- One of two side walls of a welded box arm that holds a cutting template.
- Datum: column axis, and the axis of a rod in the arm's nose.
- At the root it meets a vertical round hub, Ø76, reaching from 23 mm below the rod axis to 77 mm above it.
- At the other end, 353 mm out, it meets a solid nose, 46 wide. There the nose reaches from 22 mm below the rod axis to 30 mm above.
- Top and bottom strips, 42 wide, lie between the two walls.
- Bending at the hub: about 50 N·m, shared by the pair.
- The arm is lifted by hand, so weight counts.
- Ten a year.

Bending grows towards the hub, so the wall is deepest there: 81 mm, tapering to 52 mm at the nose. At the hub it leaves 9 mm below and 10 mm above for the weld to run round the ends.

Two walls of 2 mm, without help from the strips, have a section modulus of 2 × 2 × 81²/6 = 4,370 mm³. The stress is 50,000/4,370 = 11 MPa, so thicker sheet would only add weight. I don't go thinner, because 2 mm still welds easily and takes knocks.

It is laser cut from S235 sheet as a plain four-sided blank, 321 mm long, with no bends or holes. The same blank serves left and right. Its root edge is straight and meets the hub where the round is 42 mm wide.

CAD program (build123d, mm):

```python
"""Arm side."""

import math
from build123d import *

ARM_HUB_D = 76
ARM_HALF, ARM_T, ARM_ROOT_Z, ARM_TIP_Z, ARM_END, NOSE_L = 23, 2, (676, 757), (667, 714), 403, 50
ARM_INSIDE = ARM_HALF - ARM_T
ARM_ROOT = math.sqrt((ARM_HUB_D / 2) ** 2 - ARM_INSIDE ** 2)
ROD_Z = 690
NOSE_X = ARM_END - NOSE_L
ARM_SLOPES = [math.degrees(math.atan2(tip - root, ARM_END - ARM_ROOT)) for root, tip in zip(ARM_ROOT_Z, ARM_TIP_Z)]


def arm_edge(x, top):
    """Height of the arm's upper or lower edge above the rod."""
    return ARM_ROOT_Z[top] + (x - ARM_ROOT) * math.tan(math.radians(ARM_SLOPES[top])) - ROD_Z


def arm_outline(start, end):
    with BuildSketch() as s:
        Polygon((start, arm_edge(start, 0)), (end, arm_edge(end, 0)), (end, arm_edge(end, 1)), (start, arm_edge(start, 1)), align=None)
    return s.sketch


with BuildPart() as p:
    extrude(arm_outline(ARM_ROOT, NOSE_X), ARM_T)

result = p.part
```
